- Job: closes the battery bay in the top of a small aircraft's body and continues its curved outer surface.
- Opening: from station 72 (behind the nose tip) to a straight rear edge at station 258, 60 mm wide; greatest width 128 mm near station 222.
- Seat: a ledge 3 mm wide runs round the opening, 1.05 mm under the outer surface. The frame that forms it is 3 mm deep.
- Front end: hooks under the ledge at station 72, on the centreline. The hatch is raised 6° and then drawn out.
- Rear end: carries a sprung bolt, 8 × 5.6 mm and 21 mm long, that slides 4.5 mm fore and aft on the centreline and enters under the ledge. Its thumb knob, 8 × 4 mm, stands 11 mm from the bolt's tip and must be reached from above. The bolt's case is 11.8 mm wide.
- Load: 7 N of suction at 25 m/s. Opened for every battery change, by hand.
- Quantity: 100 a year.

Seven newtons spread over the lid is little, so weight and a flush fit lead. The lid is a 0.9 mm PLA skin, filament-printed standing on its straight edge, which keeps layer steps off the crown. It needs a brim, and support under the edge rib, the latch pad and the corners beside that edge, where the lid widens from 60 to 111 mm within 7 mm. On the 1.05 mm seat it lies about flush, with a 0.4 mm gap round the edge. In flight the suction outweighs the lid and takes up the play at both ends, so the front edge then stands up to 0.5 mm proud and the rear edge up to 0.6 mm: 0.3 mm between bolt and ledge, and 0.3 mm under the bolt in its case.

A skin this thin would flex when pressed, so a rib runs down the centreline. Another follows the edge near the latch, where the thumb pushes. Both end 3 mm under the surface.

At the front an 8 mm wide tongue, 1.6 mm thick, reaches 3 mm under the ledge with 0.5 mm of play in height, so the hatch can rock before it is drawn out.

At the rear the skin thickens to a 3.2 mm pad with two low ribs that locate the bolt's case for gluing. The knob's slot is 12.5 mm long: the knob's 8 mm plus the 4.5 mm of travel. Its ends therefore stop the bolt both ways.

CAD program (build123d, mm):

```python
"""Front hatch, in its place on the aircraft.

x runs across the body and z up from the chord plane. s is the station behind the nose tip, so y = -s.
"""

import math
from bisect import bisect
from functools import cache
from build123d import *

LINES = [
    (0, -4, 607, 42, 7.5),
    (15, 0.5, 597, 41.5, 7.4),
    (30, 12, 562, 39.8, 7),
    (40, 27, 529, 36.8, 6.4),
    (50, 47, 494, 31.8, 5.5),
    (60, 69, 464, 27.4, 4.8),
    (70, 88, 441, 24, 4.3),
    (85, 107.5, 415, 20, 3.8),
    (100, 121.5, 398, 17.3, 3.5),
    (130, 143, 378, 14.2, 3.2),
    (160, 161, 369, 12.4, 3),
    (180, 173, 367, 11.6, 2.9),
    (200, 184.5, 368.5, 11.1, 2.8),
    (232.5, 203.5, 379.5, 10.5, 2.7),
]
TIP = (612, 426, 530.5, 6.2, 1.6)  # the outer wing runs straight from the last row to this one
REFLEX = 0.85  # the camber line crosses the chord here
TRAILING = 0.9  # thickness of the trailing edge, two beads
SKIN = 0.9
FRAME = 3  # depth of the ledge and of the lid's ribs under the surface
FIT = 0.3  # play on each side of the bolt in its case and of the knob in its slot
GLUE = 0.1
FAR = 800  # reaches past the whole aircraft
BRIDGE = 263  # middle of the bridge between the hatches
BODY_SIDE = 122
JOINT = LINES[-1][0]
FRONT_HATCH = [(0, 72), (12, 75.5), (23.5, 85), (33, 97.5), (41, 112.5), (51, 139), (59, 172), (63.5, 203), (64, 222), (62, 240), (55.5, 251), (42, 257), (30, 258)]
HATCH_GAP, LEDGE = 0.2, 3  # the gap lies on each side of the outline
TONGUE_W, TONGUE_T, TONGUE_GRIP, RIM_L = 8, 1.6, 3, 30
LATCH_PAD = 3.2
BOLT_W = 8
BOLT_L = 21
BOLT_TRAVEL = 4.5
BOLT_NOTCH = 1
KNOB_W = 4
KNOB_L = 8
KNOB_AT = 11
CASE_WALL, CASE_FROM = 1.6, 4.5
SPRING_FITTED = 8.5
ADD, CUT, KEEP = Mode.ADD, Mode.SUBTRACT, Mode.INTERSECT
ALL = (-FAR, FAR)
SIDES = (1, -1)


def faired(rows, at):
    """The row at a place between the given rows, on a fair curve through them."""
    keys = [row[0] for row in rows]
    k = min(max(bisect(keys, at) - 1, 0), len(rows) - 2)

    def slope(i, c):
        a, b = max(i - 1, 0), min(i + 1, len(rows) - 1)
        if i in (a, b):
            return (rows[b][c] - rows[a][c]) / (keys[b] - keys[a])
        before, after = keys[i] - keys[a], keys[b] - keys[i]
        return ((rows[i][c] - rows[a][c]) / before * after + (rows[b][c] - rows[i][c]) / after * before) / (before + after)

    h = keys[k + 1] - keys[k]
    t = (at - keys[k]) / h
    return [(1 + 2 * t) * (1 - t) ** 2 * rows[k][c] + t * t * (3 - 2 * t) * rows[k + 1][c] + h * t * (1 - t) * ((1 - t) * slope(k, c) - t * slope(k + 1, c)) for c in range(1, len(rows[0]))]


def outer_row(x):
    return [a + (b - a) * (x - JOINT) / (TIP[0] - JOINT) for a, b in zip(LINES[-1], TIP)]


@cache
def row(x):
    """Leading edge, trailing edge, half thickness and camber at x."""
    if abs(x) >= JOINT:
        return outer_row(abs(x))[1:]
    return faired([(-LINES[1][0], *LINES[1][1:]), *LINES, outer_row(JOINT + 5)], abs(x))


def thickness_form(u):
    """Half thickness along the chord, 1 at its greatest."""
    return math.sqrt(u) * (1 - u) * math.sqrt(27) / 2


def surface(x, s, side=1):
    """Height of the upper (1) or lower (-1) surface."""
    lead, trail, half, camber = row(x)
    u = min(max((s - lead) / (trail - lead), 0), 1)
    return camber * u * (1 - u) * (REFLEX - u) / 0.115 + side * (half * thickness_form(u) + TRAILING / 2 * u)


def under(x, s, side, depth):
    """Height of the face that lies depth inside the surface, measured square to it."""
    downhill = Vector(surface(x - 0.1, s, side) - surface(x + 0.1, s, side), surface(x, s - 0.1, side) - surface(x, s + 0.1, side)) * side
    way = downhill.normalized() if downhill.length > 1e-9 else downhill
    leans = [math.radians(a) for a in range(0, 91, 6)]
    return side * min(side * surface(x + way.X * depth * math.sin(a), s + way.Y * depth * math.sin(a), side) - depth * math.cos(a) for a in leans)


def spread(count):
    """Fractions of the chord, close together at the nose."""
    return [(k / count) ** 2 for k in range(count + 1)]


def closed_section(points):
    """One curve from the trailing edge round the nose and back, closed by the blunt edge."""
    return Wire([Edge.make_spline(points, parameters=list(range(len(points)))), Edge.make_line(points[-1], points[0])])


def aerofoil(x, rise=0):
    """The outer section at x, its crest raised by rise."""
    lead, trail = row(x)[:2]
    stations = [lead + (trail - lead) * u for u in spread(16)]
    points = [(x, -s, surface(x, s, 1) + rise * thickness_form((s - lead) / (trail - lead))) for s in stations[::-1]] + [(x, -s, surface(x, s, -1)) for s in stations[1:]]
    return closed_section(points)


def hollow(x, depth):
    """The section of the room that lies depth under the surface; it ends where it is two beads wide."""
    lead, trail = row(x)[:2]
    ends = []
    for shut in (lead, trail):
        free = lead + (trail - lead) / 3
        for _ in range(16):
            s = (free + shut) / 2
            free, shut = (s, shut) if under(x, s, 1, depth) - under(x, s, -1, depth) > TRAILING else (free, s)
        ends.append(free)
    stations = [ends[0] + (ends[1] - ends[0]) * u for u in spread(16)]
    top, bottom = ([(x, -s, under(x, s, side, depth)) for s in stations] for side in SIDES)
    steps = list(range(len(stations)))
    return Wire([Edge.make_spline(top, parameters=steps), Edge.make_line(top[-1], bottom[-1]), Edge.make_spline(bottom[::-1], parameters=steps), Edge.make_line(bottom[0], top[0])])


def lofted(x0, x1, count, depth):
    places = [x0 + (x1 - x0) * k / count for k in range(count + 1)]
    return Solid.make_loft([hollow(x, depth) if depth else aerofoil(x) for x in places])


@cache
def hull(depth=0):
    """The centre body, or the room that lies depth under its surface."""
    return lofted(-BODY_SIDE - 4, BODY_SIDE + 4, 42, depth)


def point(x, s, z=0):
    return Vector(x, -s, z)


def aft(s0, s1):
    """The range of y between two stations."""
    return -s1, -s0


def about(middle, size):
    return middle - size / 2, middle + size / 2


def plan(z=0):
    """Sketches in (x, s); they extrude downward."""
    return Plane((0, 0, z), x_dir=(1, 0, 0), z_dir=(0, 0, -1))


def within(frame, plane):
    return Plane(frame * plane.location)


def fall(x, s):
    """Degrees by which the upper surface falls toward the tail."""
    return math.degrees(math.atan((surface(x, s - 1) - surface(x, s + 1)) / 2))


def on_crown(s, way, reach):
    """A frame on the crown with Y forward (1) or aft (-1), leaning as the surface does over reach behind it."""
    return Pos(point(0, s, surface(0, s))) * Rot(fall(0, s + way * reach / 2), 0, 0) * Rot(0, 0, 90 - 90 * way)


def latch_frame(outline):
    edge = outline[-1][1]
    return on_crown(edge, 1 if edge > BRIDGE else -1, BOLT_L)


def tongue_frame(outline):
    tip = outline[0][1]
    return on_crown(tip, 1 if tip < BRIDGE else -1, TONGUE_GRIP)


SPRING_END = BOLT_NOTCH - BOLT_L - SPRING_FITTED


def block(x, y, z, mode=ADD, frame=Location()):
    """A box between the given ranges."""
    with Locations(frame * Pos(sum(x) / 2, sum(y) / 2, sum(z) / 2)):
        Box(abs(x[1] - x[0]), abs(y[1] - y[0]), abs(z[1] - z[0]), mode=mode)


def shape(corners, radius=0):
    """A sketch of a polygon, its corners rounded."""
    turn = sum(a[0] * b[1] - a[1] * b[0] for a, b in zip(corners, [*corners[1:], corners[0]]))
    with BuildSketch() as outline:
        Polygon(*(corners if turn > 0 else corners[::-1]), align=None)
        if radius:
            fillet(outline.vertices(), radius)
    return outline.sketch


def prism(sketch, plane, amount, mode=ADD, both=False):
    """Extrudes a sketch from a plane."""
    extrude(sketch.moved(plane.location), amount=amount, dir=plane.z_dir, both=both, mode=mode)


def flipped(corners, side):
    return [(side * a, b) for a, b in corners]


def hatch_outline(points, grow):
    """The outline of a hatch, grown all round: a chain of arcs, closed by the straight edge at the bridge."""
    edge = Edge.make_spline([Vector(p) for p in points], tangents=[Vector(1, 0), Vector(-1, 0)], scale=False)
    outward = math.copysign(90, points[0][1] - points[-1][1])
    half = [tuple(edge @ (k / 21) + (edge % (k / 21)).rotate(Axis.Z, outward) * grow)[:2] for k in range(22)]
    arch = flipped(half[:0:-1], -1) + half
    with BuildSketch() as outline:
        with BuildLine():
            for k in range(0, len(arch) - 1, 2):
                ThreePointArc(arch[k:k + 3])
            Line(arch[-1], arch[0])
        make_face()
    return outline.sketch


outline = FRONT_HATCH

latch, tongue = latch_frame(outline), tongue_frame(outline)
case, end = BOLT_W / 2 + FIT + CASE_WALL, SPRING_END - CASE_WALL
with BuildPart() as rim:
    prism(hatch_outline(outline, -LEDGE - 1), plan(60), 48)
    prism(hatch_outline(outline, -LEDGE - 1 - SKIN), plan(60), 48, CUT)
    block(ALL, about(-outline[-1][1], 2 * RIM_L), ALL, KEEP)
    spine = sorted((outline[0][1], outline[-1][1]))
    block(about(0, SKIN), aft(spine[0] + 2 * LEDGE + 1, spine[1] - 2 * LEDGE - 1), (12, 60))
    add(hull(FRAME), mode=CUT)
with BuildPart() as lid:
    prism(hatch_outline(outline, -HATCH_GAP), plan(60), 48)
    add(hull(), mode=KEEP)
    add(hull(SKIN).cut(rim.part), mode=CUT)
    block(about(0, 2 * case + 3), (end, -CASE_FROM), (-LATCH_PAD, -SKIN / 2), frame=latch)
    for side in SIDES:
        block((side * (case + GLUE), side * (case + 1.5)), (end, -CASE_FROM), (-LATCH_PAD - 1, -LATCH_PAD), frame=latch)
    with BuildSketch(Plane(latch)):
        with Locations((0, -KNOB_AT - BOLT_TRAVEL / 2)):
            SlotOverall(KNOB_L + BOLT_TRAVEL, KNOB_W + 2 * FIT, rotation=90)
    extrude(amount=LATCH_PAD + 1, both=True, mode=CUT)
    top = -FRAME - 0.5
    root = -LEDGE - 2.5
    prism(shape([(root - 10, -0.6), (root, -0.6), (root, top), (TONGUE_GRIP - LEDGE - 0.5, top), (TONGUE_GRIP - LEDGE, top - 0.5), (TONGUE_GRIP - LEDGE, top - TONGUE_T), (root - 4, top - TONGUE_T)]), within(tongue, Plane.YZ), TONGUE_W / 2, both=True)

result = lid.part
```
